An air cylinder needs its type marking to stay readable after it is bolted into a machine, whether one looks at the port face or at the side next to it.

- The body is a 25 mm square, 27 long. Its corners are cut back to a radius of 16.3 about the axis, and the edges where they meet the faces are rounded to 0.5.
- Port face: two port mouths, 5.8 across, on the centre line. The fittings' gaskets seal on the face around them.
- Side face: a switch groove on the centre line, 4.2 wide over its rounded edges. Switches slide in from the ends.
- It may add no more than 0.5 mm to the outline.
- Oily shop air, 0 to 60 °C, wiped now and then.
- 10,000 a year.

Neither face alone shows from both directions, so the label wraps the corner between them. It's a self-adhesive polyester film, 0.1 mm thick, which bends round the corner and stands up to oil and wiping. A steel-rule die cuts it flat, about 22 x 11.6 mm, and it's rolled on. The print is still to be laid out.

On the port face it starts 5 mm from the centre line, 2.1 clear of the port mouths, so the gaskets keep bare metal. It ends on the side 7.2 above the axis, about 5 mm short of the switch groove. Along the body it leaves 2.5 mm at each end. The four corners are rounded to 1.5 mm, because a sharp corner is where wiping would start to lift the film.

CAD program (CadQuery, mm):

```python
"""Label. Self-adhesive film: along the port face, across the corner and down the side. Origin: on the body's axis, level with its middle."""

from math import pi, sqrt, tan
import cadquery as cq

SIDE = 25
CORNER_R = 16.3  # about the axis
EDGE_R = 0.5
LABEL_T = 0.1
LABEL_L = 22
LABEL_TOP_FROM = 5  # beside the centre line
LABEL_SIDE_TO = 7.2  # above the axis
LABEL_R = 1.5
LABEL_BEND_AT = CORNER_R * sqrt(2) - SIDE / 2  # the film lies on the corner's arc, and is drawn on its tangent

face = SIDE / 2
outside = face + LABEL_T
bend_from = LABEL_BEND_AT - EDGE_R * tan(pi / 8)  # where the straight runs end
bend_centre = face - EDGE_R
inner = EDGE_R / sqrt(2)  # from a bend's centre to its 45 degree end, in x and in y
outer = (EDGE_R + LABEL_T) / sqrt(2)

label = (
    cq.Workplane("XY")
    .moveTo(LABEL_TOP_FROM, face)
    .lineTo(bend_from, face)
    .tangentArcPoint((bend_from + inner, bend_centre + inner), relative=False)
    .lineTo(bend_centre + inner, bend_from + inner)
    .tangentArcPoint((face, bend_from), relative=False)
    .lineTo(face, LABEL_SIDE_TO)
    .lineTo(outside, LABEL_SIDE_TO)
    .lineTo(outside, bend_from)
    .tangentArcPoint((bend_centre + outer, bend_from + outer), relative=False)
    .lineTo(bend_from + outer, bend_centre + outer)
    .tangentArcPoint((bend_from, outside), relative=False)
    .lineTo(LABEL_TOP_FROM, outside)
    .close()
    .extrude(LABEL_L / 2, both=True)
    .edges("(|Y and <X) or (|X and <Y)")
    .fillet(LABEL_R)
)

result = label
```
